This is the bladed rotor of a turbomolecular pump. It turns at 45,000 rpm, anticlockwise seen from the inlet, at up to 120 °C. Heights are from the steel shaft's end face.

- Shaft: ground socket, 12 mm × 11 deep, with an M6 thread below.
- Stator discs: undersides from −20, twelve at 5.7 pitch, two at 9.6, one at 67.6. Their vanes reach 1.7, 3.6 and 5.5 above the underside. Inner edges: 89, 73 and 57 mm diameter.
- Surrounding rings: bore 137.5 mm by the lower twelve, 138 above. The rotor can swing 0.4 mm at its top.
- Bearing cap below: 56 mm across, screw heads up to −6.9.
- Inlet screen at 88.7.
- The top row sweeps 100 cm² or more.
- Balance is trimmed from the inlet in two planes, to 0.4 g mm. Service must be able to pull the rotor off.
- 1,000 a year.

Spin sets the material: the top blades pull on their roots with 2,810 × 4,712² × (0.068² − 0.032²)/2 = 112 MPa. Aluminium 7075-T6 is light and holds that when warm. The rotor is one piece, turned, then milled on five axes; flat blades let the cutter in from outside.

At 136 mm diameter the tips clear the rings by 0.75 and 1 mm, enough for swing, 0.16 mm of heating and stretch. The top row has 28 blades at 40° from a 32 mm root radius and sweeps 113 cm². Two rows at 31° and twelve at 17° compress. Each row but the top one stops 0.8 mm under the next stator.

A 12.01 mm spigot stands inside the steel shaft, so heat and speed tighten it. A 66 mm bell clears the bearing cap.

M4 holes, twelve in the top face and six in the floor of a 36 mm well, take trim screws. Those in the well also take a puller.

The part in CadQuery (millimetres):

```python
"""Rotor. Its underside is at z = 0, 17.5 below the shaft's end face; STACK_Z, STAGE_Z, ROTOR_Z and HUB_Z (that end face) count from the pump's floor."""

import cadquery as cq


class Group:
    def __init__(self, stages, pitch, angle, root, blades, row_h, blade_t):
        self.stages, self.pitch, self.angle, self.root = stages, pitch, angle, root
        self.blades, self.row_h, self.blade_t = blades, row_h, blade_t


ROTOR_GRIP = 0.01
LOWER = Group(12, 5.7, 17, 48, 40, 2.4, 0.6)
MIDDLE = Group(2, 9.6, 31, 40, 36, 4.4, 0.8)
UPPER = Group(1, 17.2, 40, 32, 28, 10, 1)
STAGES = [group for group in (LOWER, MIDDLE, UPPER) for _ in range(group.stages)]
STACK_Z = 113
STAGE_Z = [STACK_Z + sum(group.pitch for group in STAGES[:k]) for k in range(len(STAGES) + 1)]
ROTOR_D, AXIAL_GAP, HUB_UNDER_ROOT = 136, 0.8, 4.5
ROTOR_Z = STAGE_Z[1] - AXIAL_GAP - LOWER.row_h
ROTOR_H = STAGE_Z[-1] - AXIAL_GAP - ROTOR_Z
BELL_D, HUB_Z, HUB_H, WELL_D = 66, 133, 35, 36
SPIGOT_D, SPIGOT_L = 12, 10  # the rotor's aluminium spigot stands in the steel shaft, so speed and heat tighten the fit
TOP_TRIM, WELL_TRIM = (48, 12, 0), (24, 6, 0)  # two planes of holes for trim screws, reached through the inlet; those in the well also take a puller
TAP_D, TAP_DEPTH, TAP_CORE, TAP_DRILLED = 4, 6, 3.3, 8.5
CLEAR = {3: 3.4, 4: 4.5, 5: 5.5, 6: 6.6}


def rotor_rows():
    """Each row's group and its underside, in the rotor's own heights."""
    return [(group, z - AXIAL_GAP - group.row_h - ROTOR_Z) for group, z in zip(STAGES, STAGE_Z[1:])]


def rotor_blade(group):
    """A flat blade along x, leading edge up: the rotor turns anticlockwise, seen from the inlet."""
    inner, outer = group.root - 2, ROTOR_D / 2 + 1
    envelope = cq.Workplane("XY").circle(ROTOR_D / 2).extrude(group.row_h).rotate((0, 0, 0), (0, 0, 1), 180)
    return (
        cq.Workplane("XY")
        .box(outer - inner, 5 * group.row_h, group.blade_t)
        .rotate((0, 0, 0), (1, 0, 0), group.angle)
        .translate(((inner + outer) / 2, 0, group.row_h / 2))
        .intersect(envelope)
    )


def rotor_hub():
    """The drum with a disc for each row, out to the blades' roots."""
    seat, top = HUB_Z - ROTOR_Z, HUB_Z + HUB_H - ROTOR_Z
    bore, spigot = CLEAR[6] / 2, (SPIGOT_D + ROTOR_GRIP) / 2
    well, bell = WELL_D / 2, BELL_D / 2
    discs, below = [], 0
    for group, z in rotor_rows():
        hub, rim = group.root - HUB_UNDER_ROOT, group.root
        if z > below:
            discs += [(hub, below), (hub, z)]
        discs += [(rim, z), (rim, z + group.row_h)]
        below = z + group.row_h
    return (
        cq.Workplane("XZ")
        .polyline([
            *discs,
            (well + 1, ROTOR_H), (well, ROTOR_H - 1),
            (well, top), (bore, top),
            (bore, seat - SPIGOT_L), (spigot - 0.5, seat - SPIGOT_L), (spigot, seat - SPIGOT_L + 0.5),
            (spigot, seat), (bell - 3, seat), (bell, seat - 3),
            (bell, 1), (bell + 1, 0),
        ])
        .close()
        .revolve(360, (0, 0, 0), (0, 1, 0))
    )


TRIM_PLANES = [(TOP_TRIM, ROTOR_H), (WELL_TRIM, HUB_Z + HUB_H - ROTOR_Z)]

rotor = rotor_hub()
for (d, count, first), z in TRIM_PLANES:
    rotor = (
        rotor.copyWorkplane(cq.Workplane("XY", origin=(0, 0, z)))
        .polarArray(d / 2, first, 360, count)
        .cboreHole(TAP_CORE, TAP_D, TAP_DEPTH, TAP_DRILLED)
    )
for group, z in rotor_rows():
    blade = rotor_blade(group).val()
    row = (
        cq.Workplane("XY", origin=(0, 0, z))
        .polarArray(0, 0, 360, group.blades)
        .eachpoint(lambda loc: blade.moved(loc), True)
    )
    rotor = rotor.union(row)

result = rotor
```
